The motor, encoder and home-switch leads of a welding positioner end on the side of a hollow steel column, where the robot cabinet's cables plug in. Design what carries the three sockets. The harness is made up and tested on it at the bench, then its leads are fed into the column.

Datum is the middle port. The column has three 50 mm ports in a row, 60 mm apart, in a wall 8 mm thick that is flat for 130 mm either side of the middle. Four M5 threads are at ±85 mm along the row and ±35 mm across it. The sockets are screw-in types: power M25 x 1.5, 27 mm across flats, at one outer port; encoder and switch M16 x 1.5, 18 mm across flats, at the middle and the other outer port. They are plugged by hand, in spatter and dust. We build 60 a year.

Three sockets and a cover for three ports can be one flat plate. It is S235, laser-cut from 4.76 mm sheet, tapped in a jig and zinc-plated.

The thickness gives the 1.5 mm pitch threads just over three turns, so the sockets screw straight into the plate and no loose nuts are needed behind it. Plugging by hand loads them lightly.

The plate is 190 x 90 mm. It laps the outer ports by 10 mm at the ends and all three by 20 mm above and below, and stays on the flat of the wall. The M25 thread is at one outer port and the two M16 threads are at the others, so every lead leaves straight through its own opening. Four 5.5 mm holes match the column's threads. The corners have an 8 mm radius.

The model, in CadQuery:

```python
"""Connector plate."""

import cadquery as cq

PLATE_5 = 4.76
CLEARANCE = {4: 4.5, 5: 5.5, 6: 6.6, 8: 9, 10: 11, 12: 13.5}


def corners(x, y):
    return [(x, y), (-x, y), (-x, -y), (x, -y)]


PANEL_W = 190
PANEL_H = 90
PANEL_R = 8
PANEL_SCREWS = corners(PANEL_W / 2 - 10, PANEL_H / 2 - 10)
PORT_PITCH = 60
PORTS = [(k * PORT_PITCH, 0) for k in (-1, 0, 1)]
POWER_AT, ENCODER_AT, SWITCH_AT = PORTS
POWER_THREAD = 25
SIGNAL_THREAD = 16

result = (
    cq.Workplane("XY")
    .box(PANEL_W, PANEL_H, PLATE_5, centered=(True, True, False))
    .edges("|Z")
    .fillet(PANEL_R)
    .faces(">Z")
    .workplane(origin=(0, 0, PLATE_5))
    .pushPoints(PANEL_SCREWS)
    .hole(CLEARANCE[5])
    .pushPoints([POWER_AT])
    .hole(POWER_THREAD)
    .pushPoints([ENCODER_AT, SWITCH_AT])
    .hole(SIGNAL_THREAD)
)
```
